A fixed pan lies under the turning vial carousel of a laboratory instrument. It catches spills and keeps fingers from the drive below. Datum: carousel axis, x right, y rear, z up from the bench, in mm.
- Stands on a sheet at z 42, with 4.5 holes at (±38, -42) and (±38, 110), screwed from below.
- A bearing housing 37 across rises to z 70 on the axis; above z 79 turns a hub 64 across. Liquid must not reach them.
- The dish above turns from z 86 up, in an opening of radius 137 whose underside is at z 87, falling to 83 at the front.
- A leak also drips from z 104 at (84.5, 150.2).
- Room: radius 150, and 180 toward that drip.
- Drains completely at the right front into a soft hose that takes a stub of 6 to 7 mm, ending above z 50.
- Water, methanol, acetonitrile; electric drive beneath, so flame class V-0.
- 800 a year.

Solvents and the V-0 demand lead to flame-retardant polypropylene. One moulding can join basin, legs and drain without seams that could leak.

The rim has a radius of 143, so it passes under the edge of the 137 opening, and stands at z 81.5, 4.5 below the dish. A spout 34 wide reaches out to 177.5 under the second drip. The floor slopes by 1° toward the right front, where a 4 mm drain leaves and ends at z 52.

Round the hub a collar rises to the rim with 1 mm of radial gap. Liquid would have to stand about 13 mm deep to reach the bearings.

Four legs carry the pan on the sheet. Their 3.5 mm screw holes end under the floor, so they open no path for liquid. Walls are 2 mm, with 1° of draft, and everything draws along z without a slide.

The model, in build123d:

```python
"""Well pan. It closes the opening under the dish against fingers, and leads spills and the second drip to the drain's hose."""

import functools
import math
from build123d import *

REAR = 425
DRAFT = 0.6
DEEP_DRAFT = 1
PATH_ANGLE = 33
BRIDGE_Z = 42
HUB_R = 32
PAN_R, PAN_Z, PAN_WALL, PAN_FALL, SPOUT = 143, (66, 81.5), 2, (1, -45), (34, 177.5)  # its floor's slope and the way it falls; the spout's width and reach
PAN_LEGS, PAN_DRAIN, PAN_DRAIN_Z = [(x, y) for x in (-38, 38) for y in (-42, 110)], PAN_R - 5.5, 52
CUT, KEEP, STANDING = Mode.SUBTRACT, Mode.INTERSECT, (Align.CENTER, Align.CENTER, Align.MIN)
RIGHT = (1, 0, 0)
BACK = (0, 1, 0)


def tan(degrees):
    return math.tan(math.radians(degrees))


def polar(r, degrees):
    return r * math.cos(math.radians(degrees)), r * math.sin(math.radians(degrees))


def about(middle, size):
    return middle - size / 2, middle + size / 2


def point(axis, level, spot):
    """The point at a level along an axis; spot holds the other two coordinates, in the order x, y, z."""
    return {"x": (level, *spot), "y": (spot[0], level, spot[1]), "z": (*spot, level)}[axis]


def seat(at, way):
    """A place whose z points along way."""
    return Plane(at, x_dir=BACK if abs(way[0]) == 1 else RIGHT, z_dir=way).location


def outline(corners, radius=0):
    """A polygon; a corner's third number is its own radius."""
    with BuildSketch() as sketch:
        with BuildLine():
            Polyline([c[:2] for c in corners], close=True)
        make_face()
        for corner in corners:
            if r := corner[2] if len(corner) > 2 else radius:
                fillet(sketch.vertices().sort_by_distance((*corner[:2], 0))[0], r)
    return sketch.sketch


def rectangle(us, vs, radius=0):
    return outline([(us[0], vs[0]), (us[1], vs[0]), (us[1], vs[1]), (us[0], vs[1])], radius)


def prism(axis, span, sketch, mode=Mode.ADD, taper=0):
    """Extrudes a sketch along x, y or z, from one level to another."""
    plane = {"x": Plane.YZ, "y": Plane.XZ, "z": Plane.XY}[axis]
    way = Vector(point(axis, math.copysign(1, span[1] - span[0]), (0, 0)))
    faces = (Pos(point(axis, span[0], (0, 0))) * plane.location * sketch).faces()
    extrude([f if f.normal_at().dot(way) > 0 else -f for f in faces], abs(span[1] - span[0]), taper=taper, mode=mode)


def rounds(axis, span, d, spots=((0, 0),), mode=Mode.ADD, taper=0):
    length, way = abs(span[1] - span[0]), point(axis, math.copysign(1, span[1] - span[0]), (0, 0))
    with Locations(*(seat(point(axis, span[0], spot), way) for spot in spots)):
        if taper:
            Cone(d / 2, d / 2 - length * tan(taper), length, align=STANDING, mode=mode)
        else:
            Cylinder(d / 2, length, align=STANDING, mode=mode)


def pan_floor(inset):
    """All that lies over the pan's sloping floor."""
    slope, toward = PAN_FALL
    return Pos(0, 0, PAN_Z[0] + inset) * Rot(0, 0, toward) * Rot(0, slope, 0) * Box(2 * REAR, 2 * REAR, 100, align=STANDING, mode=Mode.PRIVATE)


@functools.cache
def pan_body(inset):
    """The pan as a full body, with a spout that reaches under the second drip."""
    with BuildSketch() as plan:
        Circle(PAN_R - inset)
        add(Rot(0, 0, -PATH_ANGLE) * rectangle(about(0, SPOUT[0] - 2 * inset), (0, SPOUT[1] - inset), 6 - inset))
        fillet(plan.vertices().filter_by(lambda v: v.Y > 1 and Vector(v).length < PAN_R + 1), 6 + inset)
    with BuildPart() as body:
        prism("z", (PAN_Z[1], PAN_DRAIN_Z), plan.sketch, taper=DEEP_DRAFT)
        add(pan_floor(inset), mode=KEEP)
    return body.part


@functools.cache
def pan_hollow():
    """The room inside the pan, round its collar, and the bore of its drain."""
    with BuildPart() as room:
        add(pan_body(PAN_WALL))
        rounds("z", (PAN_Z[1], PAN_DRAIN_Z), 2 * (HUB_R + 1 + PAN_WALL), mode=CUT, taper=-DEEP_DRAFT)
        rounds("z", (PAN_DRAIN_Z, PAN_Z[0] + PAN_WALL), 4, [polar(PAN_DRAIN, PAN_FALL[1])], taper=-DRAFT)
    return room.part


with BuildPart() as legs:
    rounds("z", (BRIDGE_Z, PAN_Z[1]), 8.5, PAN_LEGS, taper=-DRAFT)
    rounds("z", (BRIDGE_Z, PAN_Z[1]), 3.5, PAN_LEGS, CUT, DRAFT)
    rounds("z", (PAN_DRAIN_Z, PAN_Z[1]), 6.4, [polar(PAN_DRAIN, PAN_FALL[1])], taper=-2)
    add(pan_floor(0), mode=CUT)
with BuildPart() as pan:
    add(pan_body(0))
    add(legs.part)
    add(pan_hollow(), mode=CUT)
    rounds("z", (PAN_Z[1], PAN_DRAIN_Z), 2 * (HUB_R + 1), mode=CUT, taper=-DEEP_DRAFT)

result = pan.part
```
